Lower segment of a robot finger. The origin is its pivot; z runs to the tip, x away from the object.

- Knuckle: a 3 mm slotted spring pin, held at both ends in a fork 16.6 mm wide. The segment swings 33 degrees each way. The fork's back stops it when open, on a flat at x = 6.5. Cheeks beside the fork, from x −17 to −5, rise to z = 11.
- Fingertip: a 3 mm pin at x 2.5, z 55.5. Its tongue is 7 mm wide, and it curls 40 degrees inward.
- Two links, 1.5 mm thick, run beside the tongue's planes to x −1.4, z 57. Their lower ends lie at z 0 and move between x −11 and −13 as the finger swings. Together they pull up to 200 N.
- A 4.2 mm spring, 16 mm long, stands at x −3.7 from z 36.5 and straightens the tip.
- A rubber pad, 28 x 14 x 2 mm, faces the object.
- Thirty a year, for indoor use.

Links, spring and fingertip all work inside this segment, so it is mostly a housing. Printing it in PA12 powder makes the inner slots as easily as the outside, with no mould for 30 a year.

The body is 25 mm wide and 18.5 mm deep, with rounded sides. Its heel narrows to 16 mm, for 0.3 mm of play each side in the fork, and has the flat back that meets the stop. The shoulders are cut away where they pass over the cheeks. The links' pull presses the heel on its pin: 200 / (3 x 16) = 4 MPa, which nylon bears.

Two slots, 2.1 mm wide, let the links swing. At the top, two lugs 11.2 mm apart take the tongue with a link on each side. The upper pin hole is 3 mm, to grip. The lower one has to turn freely, so it is 3.6 mm: between the fork's sides the slotted pin can spring open towards its free 3.3 to 3.5 mm, and in a 3.3 mm hole, up to 0.2 mm too small, it could bind. A 3.6 mm drill is run through it after printing, as printed holes often come out tight. A 5 mm pocket guides the spring, and a 1.5 mm recess keeps the pad from sliding off.

The model, in build123d:

```python
"""Phalanx."""

import math
from collections import namedtuple
from itertools import groupby
from build123d import *

THIN = 1.52
PRINT_PLAY = 0.3
FINGER_SWING = 33
KNUCKLE_FORK = 16.6
CHEEK = (12, 13, 11)
PHALANX_ROWS = ((10, -8.5, 8.5, 11.5, 3), (20, -9, 9.5, 12.5, 3), (35, -9, 9.5, 12.5, 3), (50, -9, 9.5, 12.5, 3), (62, -9, 9.5, 12.5, 3))
TIP_ROWS = ((50, -9, 9.5, 12.5, 3), (65, -8.5, 9.5, 12.5, 3), (82, -7, 8.5, 12.5, 3), (97, -5, 7, 11.5, 3), (106, -3.5, 5, 10, 2.8), (109, -2, 3, 7.5, 2.5))
TIP_PIVOT = (2.5, 55.5)
TIP_CURL = 40
TONGUE_W = 7
LUG_R = 5.5
HEEL_R = 7
HEEL_BACK = 6.5
FINGER_PIN = 3
HEEL_BORE = 3.6  # turns on the slotted pin, which can open to 3.5 between the fork's sides; cleared with a drill after printing
FINGER_PAD = (28, 14, 2)
PHALANX_PAD = (-7.5, 34, 0)
TIP_SPRING = (4.2, 16)
TIP_SPRING_AT = (-3.7, 36.5)
TIP_LOBE = 4
UP = (0, 0, 1)
BACK = (0, 1, 0)
HANGING = (Align.CENTER, Align.CENTER, Align.MAX)
Bore = namedtuple("Bore", "at along d depth blind tap thread sink flat ream", defaults=(False, 0, 0, 0, False, False))


def polar(r, angle, z=0):
    return (r * math.cos(math.radians(angle)), r * math.sin(math.radians(angle)), z)


def circle_of(pcd, count, z=0, start=0):
    return [polar(pcd / 2, start + 360 * k / count, z) for k in range(count)]


def facing(at, way):
    """A place at a point, with its z along a direction."""
    return Location(Plane(at, z_dir=way))


def drill(holes):
    """Takes a table of holes out of the piece in hand; threads stand at their major diameter."""
    for _, alike in groupby(holes, key=lambda h: h[2:]):
        alike = list(alike)
        h = alike[0]
        r = (h.tap or h.d) / 2
        side = [(h.sink / 2 + 0.8, -0.8), (r, h.sink / 2 - r)] if h.sink else [(r, -0.01)]
        if h.tap and h.depth > h.thread:
            side += [(r, h.thread), (h.d / 2, h.thread)]
            r = h.d / 2
        tip = h.depth + (0.3 * h.d if h.blind and not h.flat else 0)
        tool = Solid.revolve(half_section([(0, side[0][1]), *side, (r, h.depth), (0, tip)]), 360, Axis.Z)
        add([facing(k.at, k.along) * tool for k in alike], mode=Mode.SUBTRACT)


def chamfered(points):
    """The corners of a turned profile (r, z); a third number breaks that corner."""
    out = []
    for k, p in enumerate(points):
        here = Vector(*p[:2])
        near = (points[k - 1], points[(k + 1) % len(points)]) if len(p) > 2 else ()
        out += [tuple(here + (Vector(*q[:2]) - here).normalized() * p[2])[:2] for q in near] or [p]
    return out


def half_section(points):
    return Face(Wire.make_polygon([(r, 0, z) for r, z in chamfered(points)]))


def outline(points):
    """A flat face through points (x, y); a third number rounds that corner."""
    flat = [Vector(*p[:2]) for p in points]
    if sum(a.cross(b).Z for a, b in zip(flat, flat[1:] + flat[:1])) < 0:
        return outline(points[::-1])
    face = Face(Wire.make_polygon(flat))
    for r in {p[2] for p in points if len(p) > 2}:
        face = face.fillet_2d(r, [v for v in face.vertices() if any(p[2:] == (r,) and math.dist(p[:2], (v.X, v.Y)) < 1e-6 for p in points)])
    return face


def closed_curve(points):
    return Face(Wire([Edge.make_spline(points, periodic=True, parameters=list(range(len(points) + 1)))]))


def ovals(rows, wall=0):
    """Sections along z through rows (z, x from, x to, half width, fullness), or those a wall further in."""
    out = []
    for k, (z, x0, x1, half, n) in enumerate(rows):
        a, b = rows[max(k - 1, 0)], rows[min(k + 1, len(rows) - 1)]
        lean = [math.hypot(1, (b[i] - a[i]) / (b[0] - a[0])) for i in (1, 2, 3)]
        x0, x1, half = x0 + wall * lean[0], x1 - wall * lean[1], half - wall * lean[2]
        unit = [(c / (s := (abs(c) ** n + abs(d) ** n) ** (1 / n)), d / s) for c, d, _ in circle_of(2, 24, start=7.5)]
        out.append(closed_curve([Vector((x0 + x1) / 2 + u * (x1 - x0) / 2, v * half, z) for u, v in unit]))
    return out


def spot(frame, x=0, y=0, z=0):
    return [round(v, 4) for v in (frame * Pos(x, y, z)).position]


TO_LEFT = Rot(0, -90, 0)
LINK_Y = TONGUE_W / 2 + PRINT_PLAY
LINK_ROOM = LINK_Y + THIN + PRINT_PLAY


def finger_pad_blank(play=0):
    with BuildSketch() as blank:
        RectangleRounded(FINGER_PAD[0] + play, FINGER_PAD[1] + play, 4)
    return blank.sketch


def pad_seat(x, z, lean):
    return Pos(x, 0, z) * Rot(0, lean, 0) * TO_LEFT


TIP_ROOT = TIP_ROWS[0][0]
TIP_HINGE = Pos(TIP_PIVOT[0], 0, TIP_PIVOT[1])
CURLED = TIP_HINGE * Rot(0, -TIP_CURL, 0) * TIP_HINGE.inverse()
SPRING_LOBE = Pos(TIP_SPRING_AT[0], 0, TIP_SPRING_AT[1] + TIP_SPRING[1] + TIP_LOBE - 0.8) * Rot(90, 0, 0)  # a round lobe on the fingertip, with a recess 0.8 deep for the spring's end; this part only leaves room for it

(x, z), half = TIP_PIVOT, KNUCKLE_FORK / 2 - PRINT_PLAY
with BuildPart() as phalanx:
    loft(ovals(PHALANX_ROWS))
    with Locations(Rot(0, FINGER_SWING, 0) * Pos(0, 0, CHEEK[2] + 2 * PRINT_PLAY)):  # its shoulders pass over the knuckle's cheeks
        with GridLocations(1, 2 * half + 10, 1, 2):
            Box(40, 10, 15, align=HANGING, mode=Mode.SUBTRACT)
    with BuildSketch(Plane.XZ):  # heel
        Circle(HEEL_R)
        Rectangle(2 * HEEL_BACK, 13, align=(Align.CENTER, Align.MIN))
    extrude(amount=half, both=True)
    with BuildSketch(Plane.XZ):  # leaves the tip's two lugs
        with Locations((0, TIP_ROOT)):
            Rectangle(30, 20, align=(Align.CENTER, Align.MIN))
        with Locations((x, z - 5)):
            SlotCenterToCenter(10, 2 * LUG_R, rotation=90, mode=Mode.SUBTRACT)
    extrude(amount=15, both=True, mode=Mode.SUBTRACT)
    with BuildSketch(Plane.XZ):  # room between them
        with Locations((0, TIP_ROOT)):
            Rectangle(30, 20, align=(Align.CENTER, Align.MIN))
        with Locations(TIP_PIVOT):
            Circle(LUG_R + 0.7)
        with Locations(tuple(spot(CURLED * SPRING_LOBE)[::2])):
            Circle(TIP_LOBE + PRINT_PLAY)
    extrude(amount=LINK_ROOM, both=True, mode=Mode.SUBTRACT)
    for y in (TONGUE_W / 2, -LINK_ROOM):  # the links' slots
        extrude(Plane.XZ.offset(-y) * outline([(-15, -2), (-7.6, -2), (-0.3, 15), (1.6, z), (-15, z)]), LINK_ROOM - TONGUE_W / 2, dir=BACK, mode=Mode.SUBTRACT)
    extrude(pad_seat(*PHALANX_PAD) * finger_pad_blank(2 * PRINT_PLAY), 5, mode=Mode.SUBTRACT)
    drill([Bore((0, -15, 0), BACK, HEEL_BORE, 30), Bore((x, -15, z), BACK, FINGER_PIN, 30), Bore((TIP_SPRING_AT[0], 0, TIP_SPRING_AT[1]), UP, TIP_SPRING[0] + 0.8, 15)])

result = phalanx.part
```
